Two upright supports carry a vehicle's load from a swivel hub down to a shaft on which the whole assembly rocks by 3.5° each way. Design one; 300 a year are needed. Take the shaft's axis as datum. The shaft's seat is 71.97 mm across and 34 mm long, and starts at a collar of 80 mm. The hub's flat underside lies 110 mm above the axis and is held by two M12 screws, 48 mm each side of the middle and 16.2 mm along the shaft from the collar, with a 10 mm dowel midway between them but 5 mm farther along. A support passes up to 24 kN down to the shaft. At each end of the rocking, the flat tip of a level M12 screw, 100 mm up, 100 mm out from the middle and 14.2 mm along from the collar, must stop it squarely. Side walls stand 126 mm out, a floor plate 120 mm below. The two supports must line up with the hub at assembly, then sit on the shaft without play.

The load goes straight down, so this is a plate on edge: C45, 32 mm thick, flame-cut, then milled and bored. On the shaft the pressure is only 24,000/(72 × 32) = 10 MPa. The thickness comes from the 34 mm seat and the M12 threads in the top edge.

The bore is 72 mm, 0.03 mm loose, so the plate can slide and turn until it lies flat under the hub. Then an M12 set screw from below pushes the shaft up against the top of the bore, the side that carries the load anyway. That takes out the play.

Round the bore the outline is a 54 mm radius. It widens upward to ears 95 mm out, which meet the stops. The ears' end faces lean inward by 3.5°, so that they stand upright when the plate has rocked and land flat on the screw tips.

CAD program (CadQuery, mm):

```python
"""Cheek."""

import math
import cadquery as cq

PITCH = {3: 0.5, 4: 0.7, 5: 0.8, 6: 1, 8: 1.25, 10: 1.5, 12: 1.75}
TAP_DRILL = {3: 2.5, 4: 3.3, 5: 4.2, 6: 5, 8: 6.8, 10: 8.5, 12: 10.2}
TAP_LEAD = 4  # pitches of drilled hole under a blind thread
LEAD_IN = 1
PIVOT_Z, ROCK = 200, 3.5
ROCK_SEAT = 72
CHEEK_Y, CHEEK_T, CHEEK_R, CHEEK_EAR, CHEEK_EAR_H, CHEEK_SCREW_X = 70, 32, 54, 95, 26, 48
DECK_Z = 310

CHEEK_H = DECK_Z - PIVOT_Z
DECK_DOWEL_Y = CHEEK_Y + 21
CHEEK_TOP = CHEEK_EAR - CHEEK_EAR_H * math.tan(math.radians(ROCK))  # the ears lean, so that they land flat on the stops
CHEEK_HOLES = [(side * CHEEK_SCREW_X, CHEEK_T / 2) for side in (-1, 1)]


def cheek_outline():
    ear_x, ear_y = CHEEK_EAR, CHEEK_H - CHEEK_EAR_H
    turn = math.atan2(ear_y, ear_x) - math.acos(CHEEK_R / math.hypot(ear_x, ear_y))
    x, y = CHEEK_R * math.cos(turn), CHEEK_R * math.sin(turn)
    return (
        cq.Workplane("XY")
        .moveTo(-x, y)
        .threePointArc((0, -CHEEK_R), (x, y))
        .lineTo(ear_x, ear_y)
        .lineTo(CHEEK_TOP, CHEEK_H)
        .lineTo(-CHEEK_TOP, CHEEK_H)
        .lineTo(-ear_x, ear_y)
        .close()
    )


def make_cheek():
    # rocker seat, with a lead-in at the back
    cheek = (
        cheek_outline()
        .extrude(CHEEK_T)
        .cut(cq.Workplane("XY").circle(ROCK_SEAT / 2).extrude(CHEEK_T))
        .faces("<Z")
        .edges(cq.selectors.RadiusNthSelector(0))
        .chamfer(LEAD_IN)
    )

    # deck screws and dowel, down from the top edge
    cheek = (
        cheek.copyWorkplane(cq.Workplane("XZ", origin=(0, CHEEK_H, 0)))
        .pushPoints(CHEEK_HOLES)
        .circle(12 / 2)
        .cutBlind(21)
        .pushPoints(CHEEK_HOLES)
        .circle(TAP_DRILL[12] / 2)
        .cutBlind(21 + TAP_LEAD * PITCH[12])
        .pushPoints([(0, DECK_DOWEL_Y - CHEEK_Y)])
        .circle(10 / 2)
        .cutBlind(15)
    )

    # set screw, up from the bottom into the seat
    return (
        cheek.copyWorkplane(cq.Workplane("XZ", origin=(0, -CHEEK_R, 0)))
        .pushPoints([(0, CHEEK_T / 2)])
        .circle(12 / 2)
        .cutBlind(-(CHEEK_R - ROCK_SEAT / 2 + 2))
    )


result = make_cheek()
```
